This part closes a gear case, carries three bearings and holds the motor; 6,000 a year. Datum: its joint face on the case and the motor axis, rearward positive, seen from the rear.

- Case: bore 135, 22 deep; four M6 screws at 7.5° and every 90°, two 6 mm dowels at 32.5° and 167.5°, all at radius 61. Grease must not pass.
- Output shaft, 19 up: bearing 32 x 10 from −33, loaded with 1 kN sideways. Its gear ends at −35.
- Countershaft, 17.31 left and 24.25 down: bearing 32 x 10 from −4; a wheel 46.3 across turns from −18 to −6. Both shafts are shimmed (0.5) to 0.15 end play.
- Rotor: pinion 16.8 across, −19 to −5; seal 30 x 7 from +11; wave washer, then bearing 42 x 12 from +20.
- Motor frame: spigot 110, ending at +17.5, shoulder at +22; four M5 bolts at radius 51, 60° and every 90°; a 4 x 10 locating pin at radius 51, −10°, half its length in this part, sets the frame's angle.

The output bearing sits 33 mm in front of the joint and overlaps the pinion's path, so it needs a support of its own. A pillar, 39 mm across at its tip, reaches forward from a 3.5 mm web and is cut away by a 20 mm bore where the pinion turns. Under 1 kN it would lean, so three ribs, 5 mm thick at the root, brace it against the screw bosses.

All this is one A380 die casting; rim, frame recess and bores are machined, which keeps the bearing axes true to the dowels. Both 32 mm pockets are 10.65 deep: bearing, shim and play.

An O-ring of 2 mm cord lies in a 1.5 mm deep gap at the rim, squeezed by a quarter. Smaller seats in the joint face take a ring round each M6 screw. The screw heads sink into pockets, since the frame's shoulder passes right behind them.

The part in FreeCAD (millimetres):

```python
"""Motor bracket. On the motor axis, z runs rearward from the output shaft's tip, so the joint face lies at z = 120; seen from the rear, x is right and y up."""

import math
import FreeCAD as App
import Part
from FreeCAD import Vector

OFFSET = 19  # output axis above the motor axis
STOCK = 0.5  # on faces of castings that are machined
LEAD_IN = 0.5  # chamfer at bores and shaft ends
TAP_DRILL = {4: 3.3, 5: 4.2, 6: 5, 8: 6.8, 16: 14.5}
PITCH = {4: 0.7, 5: 0.8, 6: 1, 8: 1.25, 16: 1.5}
CLEAR = {4: 4.5, 5: 5.5, 6: 6.6, 10: 11}
Z_AXIS = Vector(0, 0, 1)


def polar(radius, angle):
    return radius * math.cos(math.radians(angle)), radius * math.sin(math.radians(angle))


def lean(depth, angle):
    return depth * math.tan(math.radians(angle))


PINION = dict(module=1, teeth=14, helix=20)
WHEEL = dict(module=1, teeth=42, helix=-20)
COUNTER_PINION = dict(module=1.5, teeth=30, helix=-15)
OUTPUT_GEAR = dict(module=1.5, teeth=30, helix=15)


def pitch_r(gear):
    return gear["module"] * gear["teeth"] / 2 / math.cos(math.radians(gear["helix"]))


FIRST_CENTRES = pitch_r(PINION) + pitch_r(WHEEL)
SECOND_CENTRES = pitch_r(COUNTER_PINION) + pitch_r(OUTPUT_GEAR)
COUNTER_Y = (FIRST_CENTRES**2 + OFFSET**2 - SECOND_CENTRES**2) / (2 * OFFSET)
OUTPUT = (0, OFFSET)
COUNTER = (-math.sqrt(FIRST_CENTRES**2 - COUNTER_Y**2), COUNTER_Y)
B6201 = (12, 32, 10, 18.4)
B6004 = (20, 42, 12, 27)
INPUT_SEAL = (20, 30, 7)
INPUT_SEAL_Z = 131
OUTPUT_REAR_Z = 87
COUNTER_REAR_Z = 116
DRIVE_END_Z = 140
SHIM_T = 0.5
END_PLAY = 0.15
POCKET_DEEP = B6201[2] + SHIM_T + END_PLAY
WAVE_HIGH = 2
WAVE_Z = DRIVE_END_Z - WAVE_HIGH
CASE_D = 142.4
INNER_RIB_T = 3.5
POCKET_HUB_D = 40
POCKET_RELIEF_D = 28
JOINT_Z = 120
BOLT_R = 61
CASE_BOSS_W = 12
BOLT_ANGLES, DOWEL_ANGLES = [7.5 + 90 * k for k in range(4)], [32.5, 167.5]  # the dowels let the bracket on one way only
BOLT_RING, BOLT_RING_CORD, BOLT_RING_DEEP = 7, 1.5, 1.15  # an O-ring round each bolt, sunk in the joint face, keeps the grease from its hole
BOLT_RING_SEAT_D = BOLT_RING + 2 * BOLT_RING_CORD
DOWEL_D, DOWEL_L, DOWEL_IN_CASE, DOWEL_PRESS, DOWEL_PLAY = 6, 24, 10, 0.02, 0.03  # tight in the case; they slide into the bracket 4 mm before the bearings do
DOWEL_IN_BRACKET = DOWEL_L - DOWEL_IN_CASE + 1
PIN_D = 4
PIN_L = 10
BOLT_HOLES, DOWEL_HOLES = [polar(BOLT_R, a) for a in BOLT_ANGLES], [polar(BOLT_R, a) for a in DOWEL_ANGLES]
BRACKET_D, BRACKET_END, SKIRT_BORE = 134.8, 141.5, 126
WEB_Z, WEB_T, SEAT_RING_D = 133.5, 3.5, 92
HEAD_SEAT_Z, HEAD_POCKET_W, HEAD_NOTCH_W, BRACKET_BOSS_W = 133.5, 13, 9, 16
SPOT_FACE_D, SPOT_FACE_Z = 11, HEAD_SEAT_Z - STOCK
ORING_BORE = 132
ORING_Z = 125
ORING_GROOVE_W = 2.7
MOTOR_HUB_D, MOTOR_HUB_END, SEAL_HUB_D, SEAL_HUB_Z = 51, 158, 37, 127.5
PILLAR_D, PILLAR_BORE, PINION_ROOM_D, PINION_ROOM_Z, TRACK_ROOM_D = 39, 28, 20, 99.5, 22
PILLAR_RIB_T, PILLAR_RIB_Z, PILLAR_RIB_FOOT = 5, 98, 8  # root, top, and round run-out of the ribs that keep the output shaft in line under a chain's pull
TIE_R = 51
TIE_ANGLES = [60 + 90 * k for k in range(4)]
TIE_THREAD = 12
TIE_BOSS_D = 11
TIE_HOLES, CLOCK_PIN = [polar(TIE_R, a) for a in TIE_ANGLES], polar(TIE_R, -10)
SPIGOT_D = 110
FRAME_FRONT = 137.5


def at(shape, *places):
    """Copies of the shape, moved to the (x, y) places."""
    return [shape.translated(Vector(x, y, 0)) for x, y in places]


def outline(points):
    """A closed face through the (x, z) points; a third number rounds that corner."""
    corners = []
    for i, p in enumerate(points):
        before, after = points[i - 1], points[(i + 1) % len(points)]
        corner = Vector(p[0], 0, p[1])
        if len(p) > 2:
            u = (Vector(before[0], 0, before[1]) - corner).normalize()
            v = (Vector(after[0], 0, after[1]) - corner).normalize()
            half = u.getAngle(v) / 2
            reach = p[2] / math.tan(half)
            middle = corner + (u + v).normalize() * (p[2] / math.sin(half) - p[2])
            corners.append((corner + u * reach, middle, corner + v * reach))
        else:
            corners.append((corner,))
    edges = []
    for i, corner in enumerate(corners):
        edges.append(Part.LineSegment(corners[i - 1][-1], corner[0]).toShape())
        if len(corner) > 1:
            edges.append(Part.Arc(*corner).toShape())
    return Part.Face(Part.Wire(edges))


def turned(points):
    """The solid of revolution of (radius, z) points."""
    return outline(points).revolve(Vector(0, 0, 0), Z_AXIS, 360)


def drafted(d, start, end, angle, edge=0):
    """A boss or core, d across at start, that narrows toward end, where its edge is rounded."""
    tip = (d / 2 - lean(abs(end - start), angle), end)
    return turned([(0, start), (d / 2, start), (*tip, edge) if edge else tip, (0, end)])


def tapered(edges, start, end, angle, edge=0):
    """The solid from start to end over a smooth outline, drawn anticlockwise at z = 0, with draft: it narrows toward its end, where its edge is rounded."""
    way = math.copysign(1, end - start)
    inset = lean(abs(end - start), angle)
    section = [(0, start), (inset, end)]
    if edge:
        reach = lean(edge, 45 - angle / 2)
        slope, diagonal = math.radians(angle), math.hypot(reach, edge)
        section = [
            (0, start),
            (inset - reach * math.sin(slope), end - way * reach * math.cos(slope)),
            (inset + reach - edge * reach / diagonal, end - way * edge + way * edge * edge / diagonal),
            (inset + reach, end),
        ]
    faces, rims = [], []
    for e in edges:
        foot = e.valueAt(e.FirstParameter)
        inward = Z_AXIS.cross(e.tangentAt(e.FirstParameter))
        p = [foot + inward * x + Z_AXIS * z for x, z in section]
        lines = [Part.LineSegment(p[0], p[1]).toShape()]
        if edge:
            lines.append(Part.Arc(p[1], p[2], p[3]).toShape())
        if isinstance(e.Curve, Part.Circle):
            wall = Part.Wire(lines).revolve(e.Curve.Center, e.Curve.Axis, math.degrees(e.LastParameter - e.FirstParameter))
        else:
            wall = Part.Wire(lines).extrude(e.valueAt(e.LastParameter) - foot)
        faces += wall.Faces
        rims += wall.Edges
    for z in (start, end):
        rim = [e for e in rims if abs(e.CenterOfMass.z - z) < 1e-6]
        faces.append(Part.Face(Part.Wire(Part.sortEdges(rim)[0])))
    skin = Part.makeCompound(faces)
    skin.sewShape()
    return Part.makeSolid(skin.Shells[0])


def bored(d, mouth, floor, lead=LEAD_IN):
    """A flat-bottomed bore with a lead-in at its mouth."""
    way = math.copysign(1, floor - mouth)
    return turned([(0, mouth - way), (d / 2 + lead, mouth - way), (d / 2 + lead, mouth), (d / 2, mouth + way * lead), (d / 2, floor), (0, floor)])


def drill_depth(size, thread):
    """Depth of the full diameter under a blind thread."""
    return thread + 1.6 * PITCH[size]


def blind(d, mouth, way, deep, drill, drill_deep):
    """A reamed or tapped hole that ends in the point of its 140 degree drill."""
    r, full = drill / 2, drill_deep
    return turned([(0, mouth), (d / 2, mouth), (d / 2, mouth + way * deep), (r, mouth + way * deep), (r, mouth + way * full), (0, mouth + way * (full + lean(r, 20)))])


def cored(drill, mouth, way, deep):
    """The cast lead of a drilled hole, which keeps its boss from being thick."""
    return drafted(drill - 0.2, mouth, mouth + way * deep, 2)


def tapped(size, mouth, way, thread):
    return blind(size, mouth, way, thread, TAP_DRILL[size], drill_depth(size, thread))


def reamed(d, mouth, way, deep):
    return blind(d, mouth, way, deep, round(d) - 0.2, deep + 1)


def rib(points, thick, root, draft):
    """A rib along x with the (x, z) outline, thick at z = root and thinner away from it."""
    tip = max((p[1] for p in points), key=lambda z: abs(z - root))
    way = math.copysign(1, tip - root)
    low, high = thick / 2 + lean(5, draft), thick / 2 - lean(abs(tip - root) + 1, draft)
    blade = outline(points).extrude(Vector(0, 2 * thick, 0)).translated(Vector(0, -thick, 0))
    section = [(-low, root - 5 * way), (low, root - 5 * way), (high, tip + way), (-high, tip + way), (-low, root - 5 * way)]
    wedge = Part.Face(Part.makePolygon([Vector(-2 * CASE_D, y, z) for y, z in section])).extrude(Vector(4 * CASE_D, 0, 0))
    return blade.common(wedge)


def scalloped(d, bosses, blend):
    """The outline of a round room with bosses (angle, width) that stand in from its wall to the bolt circle."""
    edges, ends = [], []
    for angle, width in sorted(bosses):
        h = width / 2
        centre = Vector(math.sqrt((d / 2 - blend) ** 2 - (h + blend) ** 2), h + blend, 0)
        out = Vector(centre.x, centre.y, 0).normalize()
        middle = centre + (out + Vector(0, -1, 0)).normalize() * blend
        side = [out * (d / 2), middle, Vector(centre.x, h, 0), Vector(BOLT_R, h, 0)]
        turn = App.Rotation(Z_AXIS, angle)
        a = [turn.multVec(Vector(p.x, -p.y, 0)) for p in side]
        b = [turn.multVec(p) for p in side]
        edges += [
            Part.Arc(a[0], a[1], a[2]).toShape(),
            Part.LineSegment(a[2], a[3]).toShape(),
            Part.Arc(a[3], turn.multVec(Vector(BOLT_R - h, 0, 0)), b[3]).toShape(),
            Part.LineSegment(b[3], b[2]).toShape(),
            Part.Arc(b[2], b[1], b[0]).toShape(),
        ]
        ends.append((a[0], b[0]))
    for i, (start, _) in enumerate(ends):
        last = ends[i - 1][1]
        edges.append(Part.Arc(last, (last + start).normalize() * (d / 2), start).toShape())
    return edges


def bracket_casting():
    r, raw_face, web_back, hub = BRACKET_D / 2 + STOCK, JOINT_Z - STOCK, WEB_Z + WEB_T, MOTOR_HUB_D / 2
    recess, ring = SPIGOT_D / 2 - STOCK, SEAT_RING_D / 2
    bracket = turned([(0, raw_face), (r - 0.2, raw_face), (r + 0.2, HEAD_SEAT_Z), (r - 0.1, BRACKET_END), (recess + 0.15, BRACKET_END), (recess - 0.15, FRAME_FRONT + STOCK), (ring, FRAME_FRONT + STOCK),
                      (ring - 1.5, web_back), (hub + 0.4, web_back, 2), (hub - 0.2, MOTOR_HUB_END, 1), (0, MOTOR_HUB_END)])
    room = scalloped(SKIRT_BORE, [(a, BRACKET_BOSS_W) for a in BOLT_ANGLES] + [(a, CASE_BOSS_W) for a in DOWEL_ANGLES], 1.2)
    bracket = bracket.cut(tapered(room, raw_face, WEB_Z, 2.7, 0.5))
    bracket = bracket.fuse(at(drafted(TIE_BOSS_D + 0.6, WEB_Z + 1, JOINT_Z + 1, 2.5, 1.5), *TIE_HOLES))
    bracket = bracket.fuse(at(drafted(TIE_BOSS_D - 2, WEB_Z + 1, SEAL_HUB_Z + 1, 4, 1.5), CLOCK_PIN))

    # pillar that carries the output shaft's rear bearing ahead of the pinion
    bracket = bracket.fuse(at(drafted(PILLAR_D + 2 * lean(WEB_Z - OUTPUT_REAR_Z, 1.3), WEB_Z, OUTPUT_REAR_Z, 1.3, 1), OUTPUT))
    bracket = bracket.cut(at(drafted(B6201[1] - 2 * STOCK + 0.4, OUTPUT_REAR_Z, OUTPUT_REAR_Z + POCKET_DEEP - STOCK, 3), OUTPUT))
    bracket = bracket.cut(at(drafted(PILLAR_BORE, OUTPUT_REAR_Z + POCKET_DEEP - STOCK, WEB_Z, 1.5), OUTPUT))
    for x, y in BOLT_HOLES[:3]:  # ribs brace the pillar against the bolts' bosses, and run out behind the joint face
        near, far, foot = PILLAR_D / 2 - 1, math.hypot(x, y - OFFSET) - BRACKET_BOSS_W / 2 + 2, JOINT_Z + 1
        brace = rib([(near, PILLAR_RIB_Z), (far - PILLAR_RIB_FOOT, foot, PILLAR_RIB_FOOT), (far, foot), (far, WEB_Z + 1), (near, WEB_Z + 1)], PILLAR_RIB_T, WEB_Z, 1.5)
        brace = brace.rotated(Vector(0, 0, 0), Z_AXIS, math.degrees(math.atan2(y - OFFSET, x)))
        bracket = bracket.fuse(at(brace, OUTPUT))
    inner = rib([(SEAL_HUB_D / 2 - 2, SEAL_HUB_Z + 1), (SKIRT_BORE / 2 + 1, SEAL_HUB_Z + 1), (SKIRT_BORE / 2 + 1, WEB_Z + 1), (SEAL_HUB_D / 2 - 2, WEB_Z + 1)], INNER_RIB_T, WEB_Z, 4)
    bracket = bracket.fuse(inner.rotated(Vector(0, 0, 0), Z_AXIS, BOLT_ANGLES[3] + 27.5))

    bracket = bracket.fuse(at(drafted(POCKET_HUB_D + 1, WEB_Z, COUNTER_REAR_Z, 1.6, 1), COUNTER))
    bracket = bracket.cut(at(drafted(B6201[1] - 2 * STOCK + 0.4, COUNTER_REAR_Z, COUNTER_REAR_Z + POCKET_DEEP - STOCK, 3), COUNTER))
    bracket = bracket.cut(at(drafted(POCKET_RELIEF_D, COUNTER_REAR_Z + POCKET_DEEP - STOCK, WEB_Z, 3.5, 1), COUNTER))

    bracket = bracket.fuse(drafted(SEAL_HUB_D + 0.6, WEB_Z, SEAL_HUB_Z, 4))
    bracket = bracket.cut(drafted(B6004[1] - 2 * STOCK + 0.4, MOTOR_HUB_END, WAVE_Z + STOCK, 2.2))
    bracket = bracket.cut(drafted(INPUT_SEAL[1] - 2 * STOCK + 0.4, WAVE_Z + STOCK, INPUT_SEAL_Z + STOCK, 3))
    bracket = bracket.cut(drafted(TRACK_ROOM_D - 2 * STOCK, INPUT_SEAL_Z + STOCK, INPUT_SEAL_Z - 1.5, 5))

    # pockets that sink the bolts' heads
    h, outer = (HEAD_POCKET_W + 0.2) / 2, BOLT_R + HEAD_POCKET_W
    slot = [
        Part.LineSegment(Vector(BOLT_R, -h, 0), Vector(outer, -h, 0)).toShape(),
        Part.Arc(Vector(outer, -h, 0), Vector(outer + h, 0, 0), Vector(outer, h, 0)).toShape(),
        Part.LineSegment(Vector(outer, h, 0), Vector(BOLT_R, h, 0)).toShape(),
        Part.Arc(Vector(BOLT_R, h, 0), Vector(BOLT_R - h, 0, 0), Vector(BOLT_R, -h, 0)).toShape(),
    ]
    pocket = tapered(slot, BRACKET_END, HEAD_SEAT_Z, 3)
    for angle in BOLT_ANGLES:
        bracket = bracket.cut(pocket.rotated(Vector(0, 0, 0), Z_AXIS, angle))

    # notches, where the wall between pocket and recess would be a foil
    floor = FRAME_FRONT + STOCK
    squares = []
    for half, z in ((HEAD_NOTCH_W / 2, BRACKET_END), (HEAD_NOTCH_W / 2 - lean(BRACKET_END - floor, 3), floor)):
        corners = [(-half, -half), (half, -half), (half, half), (-half, half), (-half, -half)]
        squares.append(Part.makePolygon([Vector(SPIGOT_D / 2 + x, y, z) for x, y in corners]))
    notch = Part.makeLoft(squares, True, True)
    for angle in BOLT_ANGLES:
        bracket = bracket.cut(notch.rotated(Vector(0, 0, 0), Z_AXIS, angle))

    bracket = bracket.cut(at(drafted(CLEAR[6] - 0.3, raw_face, HEAD_SEAT_Z, 2.2), *BOLT_HOLES))
    bracket = bracket.cut(at(cored(DOWEL_D - 0.4, raw_face, 1, BRACKET_END - WEB_T - raw_face), *DOWEL_HOLES))
    bracket = bracket.cut(at(cored(TAP_DRILL[5], FRAME_FRONT + STOCK, -1, TIE_THREAD + 1), *TIE_HOLES))
    return bracket


r, near, far = BRACKET_D / 2, ORING_Z - ORING_GROOVE_W / 2, ORING_Z + ORING_GROOVE_W / 2
bracket = bracket_casting()
bracket = bracket.cut(turned([(BOLT_R - 9, JOINT_Z - 1), (BOLT_R - 9, JOINT_Z), (r - LEAD_IN, JOINT_Z), (r, JOINT_Z + LEAD_IN), (r, near), (ORING_BORE / 2, near), (ORING_BORE / 2, far), (r, far),
                              (r, BRACKET_END + 1), (r + 5, BRACKET_END + 1), (r + 5, JOINT_Z - 1)]))
bracket = bracket.cut(turned([(MOTOR_HUB_D / 2 + 5, BRACKET_END + 1), (SPIGOT_D / 2 + LEAD_IN + 1, BRACKET_END + 1), (SPIGOT_D / 2, BRACKET_END - LEAD_IN), (SPIGOT_D / 2, FRAME_FRONT), (MOTOR_HUB_D / 2 + 5, FRAME_FRONT)]))
bracket = bracket.cut(bored(B6004[1], MOTOR_HUB_END, WAVE_Z))
bracket = bracket.cut(bored(INPUT_SEAL[1], WAVE_Z, INPUT_SEAL_Z))
bracket = bracket.cut(Part.makeCylinder(TRACK_ROOM_D / 2, WAVE_Z - SEAL_HUB_Z, Vector(0, 0, SEAL_HUB_Z - STOCK)))
bracket = bracket.cut(Part.makeCylinder(PINION_ROOM_D / 2, DRIVE_END_Z - PINION_ROOM_Z, Vector(0, 0, PINION_ROOM_Z)))
for axis, mouth in ((OUTPUT, OUTPUT_REAR_Z), (COUNTER, COUNTER_REAR_Z)):
    bracket = bracket.cut(at(bored(B6201[1], mouth, mouth + POCKET_DEEP), axis))
bracket = bracket.cut(at(Part.makeCylinder(CLEAR[6] / 2, HEAD_SEAT_Z - JOINT_Z, Vector(0, 0, JOINT_Z)), *BOLT_HOLES))
bracket = bracket.cut(at(Part.makeCylinder(BOLT_RING_SEAT_D / 2, BOLT_RING_DEEP, Vector(0, 0, JOINT_Z)), *BOLT_HOLES))
bracket = bracket.cut(at(Part.makeCylinder(SPOT_FACE_D / 2, 2 * STOCK, Vector(0, 0, SPOT_FACE_Z)), *BOLT_HOLES))
bracket = bracket.cut(at(reamed(DOWEL_D + DOWEL_PLAY, JOINT_Z, 1, DOWEL_IN_BRACKET), *DOWEL_HOLES))
bracket = bracket.cut(at(reamed(PIN_D - DOWEL_PRESS, FRAME_FRONT, -1, PIN_L / 2), CLOCK_PIN))
bracket = bracket.cut(at(tapped(5, FRAME_FRONT, -1, TIE_THREAD), *TIE_HOLES))

result = bracket.removeSplitter()
Part.show(result)
```
